Please design the piece that holds a 5.9 kg ceiling fan to a joist indoors. Origin: the fan's axis at the ceiling, x along the joist, heights downward.

- Ceiling: two 4.8 mm screws on the x axis, 89 to 95 mm apart. Stay within x = ±59.
- Fan: a plastic ball of 23 mm radius, centred 55.7 down, on a 21.3 mm rod that enters from -y and leans up to 24.5°. A 10.9 mm upright groove at -x, 14 mm from the axis at its floor, takes the 1 N m reaction. Vertical load is 290 N.
- Canopy floor: 68.9 down, with two M4 screws at 30 mm radius, 45° and 225°.
- Driver case: 66 wide, slides in from -y on 2.2 mm ears, 78 across, tops 30.3 down, and snaps behind an edge at y = 33.
- On the -x side, 45 down: two M3 terminal screws at y = 15 and 23, and an M4 earth screw at y = -20. Leads need tying on both sides.

We need 20,000 a year.

One strip of DC01 steel, 66 wide and 2.66 thick, can do all this if it is stamped, bent into a hat and then zinc-plated. The arms stand 68 apart inside, 1 mm clear of the case on each side.

The floor has a C-shaped seat: a 60° cone with a 41 mm mouth, which the ball touches at 19.9 mm radius. Its 23 mm opening lets the rod in from the side but not the ball out.

A 10 mm tab, cut from one arm and bent inward, points at the ball's centre. With its tip 17.5 from the axis, 1 N m puts at most 57 N on it. Its nose is chamfered to find the groove.

Slots 2.8 high, open toward -y, take the driver's ears. The M4 holes have 1.6 mm collars, which bring the thread to 4.3 mm, about six turns. The ceiling slots are 8.5 x 5.5, so they reach both 89 and 95 mm centres.

The part in CadQuery (millimetres):

```python
"""Bracket. A hat of strip: a C-shaped seat, two arms with slots for the driver's ears, two feet, and a pointed tab for the ball's groove.
z = 0 is the underside of the floor, 68.9 below the ceiling, and z runs upward."""

from math import cos, radians, sin
import cadquery as cq

SKIN = 0.61
CANOPY_Z = 425
CANOPY_H = 70
CEILING_GAP = 2  # takes up an uneven ceiling, lets the driver's heat out and the radio in
RECESS_H = 2.5
CANOPY_SCREW_R = 30
CANOPY_SCREW_ANGLES = (45, 225)
CLEAR = {3: 3.4, 4: 4.5, 5: 5.5, 6: 6.6}
BALL_R = 23
BRACKET_T, BRACKET_W, BEND_R, ARM_X, FOOT_X, CEILING_SCREW_X = 2.66, 66, 2, 34, 58, 46
SEAT_D, SEAT_MOUTH, SEAT_CONE, SEAT_OPENING = 38.8, 41, 60, 23
FOOT_SLOT, PILOT_D, PILOT_AT, COLLAR_H = 8.5, 6, (49, 20), 1.6  # the slots take the 89 mm centres of a fan box
TAB_W, TAB_TIP, TAB_NOSE, TAB_GAP, RAIL_W, RAIL_END = 10, 17.5, 2.5, 2.8, 2.8, 18
TERMINAL_Y = -19
TERMINAL_Z = 452
TERMINAL_PITCH = 8
EARTH_Y, TIE_Y, TIE_Z, TIE_HOLE = -20, -27, 439, 4
MAINS, MOTOR = 180, 0  # which arm carries the terminal block, and which the motor's plug
PLUG_TIE_Y = -17.5
PLUG_TIE_Z = 449
CASE_Z = 458.5
TRAY_H = 8.2
EAR_T = 2.2
CEILING = CANOPY_Z + CANOPY_H + CEILING_GAP
BRACKET_Z = CANOPY_Z + RECESS_H + SKIN
BRACKET_H = CEILING - BRACKET_Z
BALL_RISE = BRACKET_T + (BALL_R - SEAT_MOUTH / 2 * cos(radians(SEAT_CONE / 2))) / sin(radians(SEAT_CONE / 2))
BEND_K = 0.38
BEND_LENGTH = radians(90) * (BEND_R + BEND_K * BRACKET_T)
TAB_ROOT = BALL_RISE - BRACKET_T / 2 - BEND_R
TAB_LENGTH = BEND_LENGTH + ARM_X - BEND_R - TAB_TIP
RAIL_Z = CASE_Z + TRAY_H - EAR_T - BRACKET_Z + RAIL_W / 2
BLOCK_HOLES = [TERMINAL_Y + side * TERMINAL_PITCH / 2 for side in (-1, 1)]
ARM_HOLES = [*[(MAINS, y, TERMINAL_Z, CLEAR[3]) for y in BLOCK_HOLES], (MAINS, TIE_Y, TIE_Z, TIE_HOLE), (MOTOR, PLUG_TIE_Y, PLUG_TIE_Z, TIE_HOLE)]


def polar(r, angle):
    return r * cos(radians(angle)), r * sin(radians(angle))


CANOPY_SCREWS = [polar(CANOPY_SCREW_R, a) for a in CANOPY_SCREW_ANGLES]


def bent(outline, inner, outer, width):
    """A bent strip, from its sharp section and the corners inside and outside its bends."""

    def at(corners):
        return lambda e: any(abs(e.Center().x - x) + abs(e.Center().z - z) < 0.01 for x, z in corners)

    return (
        cq.Workplane("XZ")
        .polyline(outline)
        .close()
        .extrude(width / 2, both=True)
        .edges("|Y")
        .filter(at(inner))
        .fillet(BEND_R)
        .edges("|Y")
        .filter(at(outer))
        .fillet(BEND_R + BRACKET_T)
    )


t, arm = BRACKET_T, ARM_X + BRACKET_T / 2
back, under = ARM_X + t, BRACKET_H - t  # the outer face of an arm, the lower face of a foot

bracket = bent(
    [
        (-FOOT_X, under), (-back, under), (-back, 0), (back, 0), (back, under), (FOOT_X, under),
        (FOOT_X, BRACKET_H), (ARM_X, BRACKET_H), (ARM_X, t), (-ARM_X, t), (-ARM_X, BRACKET_H), (-FOOT_X, BRACKET_H),
    ],
    [(-back, under), (back, under), (-ARM_X, t), (ARM_X, t)],
    [(-ARM_X, BRACKET_H), (ARM_X, BRACKET_H), (-back, 0), (back, 0)],
    BRACKET_W,
)
bracket = bracket.faces("<X or >X").edges("|Z").fillet(5)

# seat
bracket = (
    bracket.copyWorkplane(cq.Workplane("XY", origin=(0, 0, t)))
    .pushPoints([(0, 0)])
    .cskHole(SEAT_D, SEAT_MOUTH, SEAT_CONE, depth=t)
)
bracket = bracket.cut(
    cq.Workplane("XY", origin=(0, -BRACKET_W / 2, 0)).box(SEAT_OPENING, BRACKET_W, t, centered=(True, True, False))
)

# collars for the canopy's screws and the earth screw
seat_top = cq.Workplane("XY", origin=(0, 0, t))
earth = cq.Workplane("YZ", origin=(-ARM_X, EARTH_Y, TERMINAL_Z - BRACKET_Z))
bracket = (
    bracket.union(seat_top.pushPoints(CANOPY_SCREWS).circle((4 + t) / 2).extrude(COLLAR_H))
    .union(earth.circle((4 + t) / 2).extrude(COLLAR_H))
    .cut(cq.Workplane("XY", origin=(0, 0, t)).pushPoints(CANOPY_SCREWS).circle(4 / 2).extrude(t + 1, both=True))
    .cut(
        cq.Workplane("YZ", origin=(-ARM_X, EARTH_Y, TERMINAL_Z - BRACKET_Z))
        .circle(4 / 2)
        .extrude(t + 1, both=True)
    )
)

# feet
bracket = bracket.cut(
    cq.Workplane("XY", origin=(0, 0, under))
    .rarray(2 * CEILING_SCREW_X, 1, 2, 1)
    .slot2D(FOOT_SLOT, CLEAR[5])
    .extrude(t)
).cut(
    cq.Workplane("XY", origin=(0, 0, under))
    .pushPoints([PILOT_AT, (-PILOT_AT[0], PILOT_AT[1])])
    .circle(PILOT_D / 2)
    .extrude(t)
)

# slots for the driver's ears
bracket = bracket.cut(
    cq.Workplane("YZ")
    .center(RAIL_END - BRACKET_W / 2, RAIL_Z)
    .slot2D(BRACKET_W, RAIL_W)
    .extrude(FOOT_X, both=True)
)

# tab, and the window it is bent out of
bracket = bracket.cut(
    cq.Workplane("YZ")
    .center(0, TAB_ROOT - t / 2)
    .rect(TAB_W + 2 * TAB_GAP, t / 2 + TAB_LENGTH + TAB_GAP, centered=(True, False))
    .extrude(-FOOT_X)
)
low, high = BALL_RISE - t / 2, BALL_RISE + t / 2
tab = bent(
    [(-back, TAB_ROOT - t), (-back, high), (-TAB_TIP, high), (-TAB_TIP, low), (-ARM_X, low), (-ARM_X, TAB_ROOT - t)],
    [(-ARM_X, low)],
    [(-back, high)],
    TAB_W,
)
bracket = bracket.union(tab.faces(">X").edges("|Z").chamfer(TAB_NOSE))

for angle, y, z, d in ARM_HOLES:
    bracket = bracket.cut(
        cq.Workplane("YZ", origin=(arm, y, z - BRACKET_Z))
        .circle(d / 2)
        .extrude(t, both=True)
        .rotate((0, 0, 0), (0, 0, 1), angle)
    )

result = bracket
```
